In a robot's wrist this wheel turns the drive through a right angle into the pitch reducer. Measure from the point where both axes cross. The mating pinion has 20 straight bevel teeth of module 2.5, and the wheel must turn 1.6 times slower. The reducer's input shaft is 15 mm thick with a 5 mm key; it has its shoulder 41 mm from the crossing, ends at 24.5 mm and has an M5 thread in its end. Another bevel gear sits on the pinion's axis from 14 to 29 mm from the crossing and must not be touched; it is 44 mm across at 18 mm, at most 35 mm from 23 mm on, and 19 mm from 27 mm on. The bore round the wheel is 86 mm. Peak torque is 17.5 N m at up to 1,620 rpm, in grease. 400 a year are needed.

A ratio of 1.6 to a 20-tooth pinion gives 32 teeth. The tips are then 82.6 mm across and clear the bore by 1.7 mm. The teeth are 12 mm long, and at their middle the peak force is 17.5 / 0.035 = 500 N.

The neighbouring gear reaches 22 mm toward the wheel, past the wheel's front at 17 mm. So the front is hollowed out, 58 mm wide, to a floor 24 mm from the crossing. That clears the gear by 2 mm and makes room for the end screw and its washer.

The hub runs from 41 to 24 mm, half a millimetre beyond the shaft's end, so the screw draws it tight against the shoulder. The key carries the torque.

The blank is turned from 16MnCr5, the teeth are milled and the keyway broached. After case-hardening the bore is ground and the flanks are lapped with the pinion.

The part in CadQuery (millimetres):

```python
"""Bevel wheel."""

import math
import cadquery as cq

LEAD = 0.5  # lead-in chamfer
PRESSURE_ANGLE = math.radians(20)
BACKLASH = 0.02


def flank(module, teeth, backlash=BACKLASH, beyond=1.1):
    """One side of the tooth space that lies on +x, from the root out: a radial foot, then the involute."""
    pitch_r = module * teeth / 2
    base, root, tip = pitch_r * math.cos(PRESSURE_ANGLE), pitch_r - 1.25 * module, pitch_r + beyond * module
    low, points = max(base, root + 0.1 * module), []
    for r in (root, *(low + (tip - low) * (k / 4) ** 1.5 for k in range(5))):
        roll = math.acos(min(base / r, 1))
        angle = (math.pi / 2 + backlash) / teeth + math.tan(roll) - roll - math.tan(PRESSURE_ANGLE) + PRESSURE_ANGLE
        points.append((r * math.cos(angle), r * math.sin(angle)))
    return points


def tooth_space(side):
    """The outline between a flank, given in space, and its mirror image."""
    one, other = [cq.Vector(*p) for p in side], [cq.Vector(x, -y, z) for x, y, z in side]
    return cq.Wire.assembleEdges([
        cq.Edge.makeLine(other[0], one[0]),
        cq.Edge.makeLine(one[0], one[1]),
        cq.Edge.makeThreePointArc(one[1], one[3], one[5]),
        cq.Edge.makeLine(one[5], other[5]),
        cq.Edge.makeThreePointArc(other[5], other[3], other[1]),
        cq.Edge.makeLine(other[1], other[0]),
    ])


BEVEL_MODULE = 2.5
TEETH, MATE = 32, 20
CONE = math.atan2(TEETH, MATE)
WHEEL_FRONT, WHEEL_WEB, WHEEL_BACK = 17, 24, 41
HUB_D, HUB_END = 32, -33
BORE_D, RECESS_D = 15, 58
KEY_WIDTH, KEY_PROUD = 5, 2


def heel(height):
    """Radius, and depth under the apex, at this height over the pitch circle on the back cone."""
    return BEVEL_MODULE * TEETH / 2 + height * math.cos(CONE), BEVEL_MODULE * MATE / 2 - height * math.sin(CONE)


# The blank from under the heel's root, over the tips, to the front face
(root, low), (tip, high) = heel(-1.5 * BEVEL_MODULE), heel(BEVEL_MODULE)
wheel = (
    cq.Workplane("XZ")
    .polyline([
        (HUB_D / 2 - LEAD, -WHEEL_BACK),
        (HUB_D / 2, -WHEEL_BACK + LEAD),
        (HUB_D / 2, HUB_END),
        (root, HUB_END),
        (root, -low),
        (tip, -high),
        (tip * WHEEL_FRONT / high, -WHEEL_FRONT),
        (RECESS_D / 2 + LEAD, -WHEEL_FRONT),
        (RECESS_D / 2, -WHEEL_FRONT - LEAD),
        (RECESS_D / 2, -WHEEL_WEB),
        (BORE_D / 2, -WHEEL_WEB),
        (BORE_D / 2, -WHEEL_BACK + LEAD),
        (BORE_D / 2 + LEAD, -WHEEL_BACK),
    ])
    .close()
    .revolve(360, (0, 0), (0, 1))
)

# The hub's keyway
keyway = (
    cq.Workplane("XY", origin=(0, 0, -WHEEL_BACK))
    .box(BORE_D / 2 + KEY_PROUD + 0.3, KEY_WIDTH, WHEEL_BACK - WHEEL_WEB, centered=(False, True, False))
)
wheel = wheel.cut(keyway)

# Straight bevel teeth with the apex at the origin; one tooth stands on +x
count = TEETH / math.cos(CONE)
side = []
for x, y in flank(BEVEL_MODULE, count):
    r, depth = heel(x - BEVEL_MODULE * count / 2)
    side.append((r, y, -depth))
ends = [tooth_space([(k * x, k * y, k * z) for x, y, z in side]) for k in (0.55, 1.05)]
space = cq.Solid.makeLoft(ends, True)
spaces = [space.rotate(cq.Vector(0, 0, 0), cq.Vector(0, 0, 1), 360 * (k + 0.5) / TEETH) for k in range(TEETH)]
wheel = wheel.cut(cq.Workplane(obj=cq.Compound.makeCompound(spaces)))

result = wheel
```
